Design the mount for the small gear motor that turns a tabletop robot's head. The motor hangs under a plastic deck with its shaft upward. The datum is the shaft's axis and the gearbox's front face.

- Gearbox face 12 x 10 mm, with a centring boss 4 mm across and 0.8 mm high. Two M1.6 threads lie 4.5 mm either side of the axis; a screw may enter them by no more than 1.5 mm or it reaches the gears.
- The pinion's hub, 5.2 mm across, turns 1.2 mm above the face; its teeth, 13.2 mm across, begin 3 mm above the face.
- The deck offers two posts, 5.5 mm across, 17 mm either side of the axis on the same line as the threads, each cored for a 2.6 mm screw.
- A clutch limits the reaction to 0.083 N m about the shaft, with 14 N on the pinion's teeth.
- Dry indoor air, no visible surface. 20,000 a year.

Only 1.2 mm is free under the pinion's hub, so the mount has to be thin and still stiff: 1 mm steel, which leaves 0.2 mm to the hub. Galvanised sheet needs no further finish indoors.

The same millimetre suits the motor's screws, M1.6 x 2. They pass the plate and enter the gearbox by 1 mm. Such screws are made to 0.2 mm either way, so that is 0.8 to 1.2 mm: at least two threads, and short of the gears. An M1.6 x 2.5 must not be used: it would enter by 1.5 mm, exactly what is allowed, and a long one by 1.7 mm, into the gears. The pan heads, 3.2 mm across and 1.3 mm high, stand 0.3 mm beside the hub and 0.7 mm under the pinion's teeth.

The plate is a flat strip, 46 x 13 mm, with 2 mm corners. A 4.2 mm hole takes the boss and centres the motor, two of 1.8 mm pass its screws, and two of 2.9 mm take the deck's. The reaction of 0.083 N m is only 83 / 34 = 2.4 N at each post, and half the tooth force adds 7 N.

At this volume a compound die pierces and blanks it in one stroke, so all five holes stay true to each other.

CAD program (build123d, mm):

```python
"""Motor plate."""

from build123d import *

CLEAR = 2.9
MODULE = 0.6
GEAR_TEETH = 80
PINION_TEETH = 20
CENTRES = MODULE * (GEAR_TEETH + PINION_TEETH) / 2
MOUNT_T = 1
MOUNT_W = 13
MOUNT_L = 46
MOUNT_R = 2
MOUNT_SCREWS = [(-17, CENTRES), (17, CENTRES)]
N20_BOSS = 4
N20_APART = 9
MOUNT_HOLES = [(x, 0, CLEAR) for x, _ in MOUNT_SCREWS] + [(0, 0, N20_BOSS + 0.2)] + [(side * N20_APART / 2, 0, 1.8) for side in (-1, 1)]

with BuildPart() as plate:
    with BuildSketch():
        RectangleRounded(MOUNT_L, MOUNT_W, MOUNT_R)
        for x, y, d in MOUNT_HOLES:
            with Locations((x, y)):
                Circle(d / 2, mode=Mode.SUBTRACT)
    extrude(amount=MOUNT_T)

result = plate.part
```
